- The half of an arm root's skin that keeps its length, so that air pressure bends a soft octopus arm toward it.
- It is the visible underside and should look like an octopus's.
- Datum: centre of the root's end face; z along the arm to 40 mm, y away from this side.
- Inside: two thread-wound half-round chambers, together 11.8 mm across at z 0 and 6.8 mm at z 40.
- A soft skin, already moulded on the other half, meets it at y = 0.
- Ends: 15 mm at the root, 9 mm at the tail. The first 1.5 mm sits in a close socket.
- An end cap's lug, 2 mm wide, 0.8 thick and 1 long, enters at y -6.9.
- Bends up to 119° at 0.7 bar, and sees 1 bar.
- Quantity: 40 a year.

This side must bend but hardly stretch. Silicone of 40 Shore A is more than ten times as stiff as the soft skin opposite, yet it still flexes and bonds to it. It goes in as the second shot, with the soft half still on its wound cores, and cures onto both thread and skin. The wall over the windings runs from 1.6 mm at the root to 1.1 mm at the tip.

Three rows of eight suckers give the octopus look. They shrink from about 3 to 2.3 mm across and stand 0.7 mm high, with a shallow cup in each. The first stands 5.8 mm from the root, clear of the socket. Their sides are drafted, and the rubber gives enough to strip the outer rows.

A notch 2.3 mm wide and 1.15 mm deep takes the cap's lug with 0.15 mm of room and sets the cap's angle.

The model, in build123d:

```python
"""Underside skin."""

import functools
import math
from build123d import *

BOND = 0.15  # room a side for wet silicone or epoxy round every plug and in every seat
ACTIVE_L = 40
ROOT_D, TIP_D = 15, 9
ROOT_BORE, TIP_BORE = 10, 5  # across both chambers
LINER_T, THREAD_D = 0.75, 0.15
BORE_CORNER = 0.4
KEEL_W = 0.6  # where the skin ends in the groove between the two windings
SUCKERS, SUCKER_FIRST, SUCKER_STEP = 8, 5.8, 4.5  # in a row
SUCKER_ROWS = (-60, 0, 60)
SUCKER_D, SUCKER_TIP_D, SUCKER_H = 3.2, 2.2, 0.7
SUCKER_DRAFT, SUCKER_LIP = 0.2, 0.5
LUG_W, LUG_T, LUG_L, LUG_AT = 2, 0.8, 1, 6.9  # keys the root cap to the stiff skin
ON_FLOOR = (Align.CENTER, Align.CENTER, Align.MIN)


def between(at_root, at_tip, along):
    return at_root + (at_tip - at_root) * along / ACTIVE_L


def root_to_tip(section):
    """A layer's sections at root and tip. An actuator lies along z from its root, with x to its left and y toward its soft side."""
    return [Pos(0, 0, along) * section(along) for along in (0, ACTIVE_L)]


def corner_of(radius, flat, corner):
    """Centre of a half-round's upper corner, and the point where that corner meets the round."""
    centre = Vector(flat + corner, math.sqrt((radius - corner) ** 2 - (flat + corner) ** 2))
    return centre, centre * (radius / (radius - corner))


def wound_section(along):
    """Both windings together, as the skins close round them."""
    radius, corner = between(ROOT_BORE, TIP_BORE, along) / 2 + LINER_T + THREAD_D, BORE_CORNER + LINER_T + THREAD_D
    centre, meet = corner_of(radius, 0, corner)
    keel = Vector(KEEL_W / 2, centre.Y + math.sqrt(corner**2 - (corner - KEEL_W / 2) ** 2))
    crest = centre + ((keel + meet) / 2 - centre).normalized() * corner
    with BuildSketch(mode=Mode.PRIVATE) as sketch:
        with BuildLine():
            for way in (1, -1):
                ThreePointArc((way * meet.X, -meet.Y), (way * radius, 0), (way * meet.X, meet.Y))
                Line((keel.X, way * keel.Y), (-keel.X, way * keel.Y))
                for up in (1, -1):
                    ThreePointArc((way * meet.X, up * meet.Y), (way * crest.X, up * crest.Y), (way * keel.X, up * keel.Y))
        make_face()
    return sketch.face()


def sucker_seats():
    """The plane and diameter of each sucker on the stiff side."""
    places = [SUCKER_FIRST + k * SUCKER_STEP for k in range(SUCKERS)]
    return [(Plane(Rot(0, 0, row) * Pos(0, -between(ROOT_D, TIP_D, along) / 2, along) * Rot(90, 0, 0)), between(SUCKER_D, SUCKER_TIP_D, along))
            for along in places for row in SUCKER_ROWS]


@functools.cache
def horn():
    """The actuator's outside; its stiff side has the suckers and the notch for the root cap's lug."""
    with BuildPart(mode=Mode.PRIVATE) as part:
        Cone(ROOT_D / 2, TIP_D / 2, ACTIVE_L, align=ON_FLOOR)
        for seat, d in sucker_seats():
            with Locations(seat):
                Cone(d / 2 + SUCKER_DRAFT, d / 2 - SUCKER_DRAFT, 2 * SUCKER_H)
            with Locations(seat.offset(SUCKER_H)):
                Cone(d / 2 - SUCKER_LIP - 2 * SUCKER_DRAFT, d / 2 - SUCKER_LIP, SUCKER_H, mode=Mode.SUBTRACT)
        with Locations((0, -LUG_AT - LUG_T / 2)):
            Box(LUG_W + 2 * BOND, 2 * (LUG_T + BOND), 2 * (LUG_L + BOND), mode=Mode.SUBTRACT)
    return part.part


@functools.cache
def wound_pair():
    with BuildPart(mode=Mode.PRIVATE) as part:
        loft(root_to_tip(wound_section))
    return part.part


side = -1

with BuildPart() as part:
    add(horn())
    split(bisect_by=Plane((0, 0, 0), z_dir=(0, side, 0)))
    add(wound_pair(), mode=Mode.SUBTRACT)

result = part.part
```
